This axle carries the tensioning wheel of a rubber track and also locks its position. It is slackened and tightened from outside the vehicle whenever the track is adjusted.

Distances are from the hull wall's outer face:

- Outward: a slide with a 17 mm bore reaches to 28 mm and seats on the wall over 76 mm diameter. Two 17 mm bore bearings with a spacer follow, to 65.5 mm. Only their inner rings, up to 22.8 mm in diameter, may be clamped.
- Inward: the wall and a backing plate, 9 mm together, have a slot at least 12.4 mm wide. Behind them a block with an M12 thread reaches to 23 mm.
- The wheel's middle is at 47 mm. There it takes 750 N upward and 570 N along the slot.
- The track's outer edge is at 83 mm; stay inside it.
- The slide must not slip along its slot. Wet and muddy.
- 300 a year.

One bolt can be both axle and clamp. I turn it from 22 mm hexagon bar in C45, so the bar itself is the head, and blacken it; kept oiled, that slows rust.

At 30 N m the M12 thread pulls 30 / (0.2 × 0.012) = 12.5 kN, about 148 MPa in the thread. At a friction of 0.1 the wall face holds 1,250 N. The shank has play in the slot, so friction must carry both loads at once: √(570² + 750²) = 942 N. It holds, with a factor of 1.3. The combined 942 N at 47 mm tips with 44 N m; the clamp resists with 12.5 kN × 38 mm, or 475 N m.

The 17 mm journal carries the bearings. It stops 2 mm short of the wall, so its shoulder never touches and all the force goes through the clamped stack. A 21 mm step under the head presses on the inner ring alone and holds the hexagon's corners off the seal.

The shank reaches 24 mm inward, through the full depth of the block's thread. The head ends at 74.5 mm, inside the track's edge.

The model, in OpenSCAD:

```openscad
// Idler axle. A bolt turned from hexagon bar, with the wall's outer face at z = 0. From outside, at 30 N m, it clamps inner rings, slide, wall and doubler to the tension block.

$fn = 96;

SHEET = 3;
HULL_W = 370;
WALL_OUT = HULL_W / 2;
WALL_IN = HULL_W / 2 - SHEET;
GAUGE = 464;
TRACK_X = GAUGE / 2;
IDLER_BEARING = [17, 35, 10];
WHEEL_W = 56;
IDLER_RECESS = 12;
IDLER_WEB = 29;
SLEEVE_LIP = 3;
SLEEVE_NOSE = 5.5;
IDLER_HEX = 22;
IDLER_HEX_L = 7;
IDLER_STEP_D = 21;
IDLER_STEP_L = 2;
IDLER_STUD = 12;
IDLER_SHOULDER = 2;
JACK_X = 172;
BLOCK_T = 2 * (WALL_IN - JACK_X);
SLEEVE_L = SLEEVE_LIP + IDLER_WEB + SLEEVE_NOSE;
SLEEVE_X = TRACK_X - WHEEL_W / 2 + IDLER_RECESS - SLEEVE_LIP;
SLIDE_L = SLEEVE_X - WALL_OUT;
IDLER_HEAD = SLIDE_L + SLEEVE_L;
IDLER_STUD_L = SHEET + BLOCK_T + 1;
IDLER_AXLE_L = IDLER_HEAD + IDLER_STEP_L + IDLER_HEX_L;

// The point (radius, z) at a distance from one corner towards another.
function towards(corner, other, distance) =
    let (a = [corner[0] / 2, corner[1]], b = [other[0] / 2, other[1]])
    a + (b - a) * distance / norm(b - a);

// The points (radius, z) of a turned outline, from corners (diameter, z); a third number chamfers that corner.
function chamfered(corners) =
    let (n = len(corners))
    [for (k = [0 : n - 1])
        let (c = corners[k])
        each len(c) == 2
            ? [[c[0] / 2, c[1]]]
            : [for (other = [corners[(k + n - 1) % n], corners[(k + 1) % n]])
                towards(c, other, c[2])]
    ];

// A piece turned about Z.
module turned(corners) {
    rotate_extrude()
        polygon(chamfered(corners));
}

IDLER_JOURNAL_D = IDLER_BEARING[0] - 0.01; // g6
IDLER_AXLE_SECTION = [
    [0, -IDLER_STUD_L], [IDLER_STUD, -IDLER_STUD_L, 1.2], [IDLER_STUD, IDLER_SHOULDER], [IDLER_JOURNAL_D, IDLER_SHOULDER, 1], [IDLER_JOURNAL_D, IDLER_HEAD],
    [IDLER_STEP_D, IDLER_HEAD], [IDLER_STEP_D, IDLER_AXLE_L], [0, IDLER_AXLE_L],
];

module axle() {
    union() {
        turned(IDLER_AXLE_SECTION);
        translate([0, 0, IDLER_AXLE_L - IDLER_HEX_L])
            cylinder(h = IDLER_HEX_L, r = IDLER_HEX / 2 / cos(30), $fn = 6);
    }
}

axle();
```
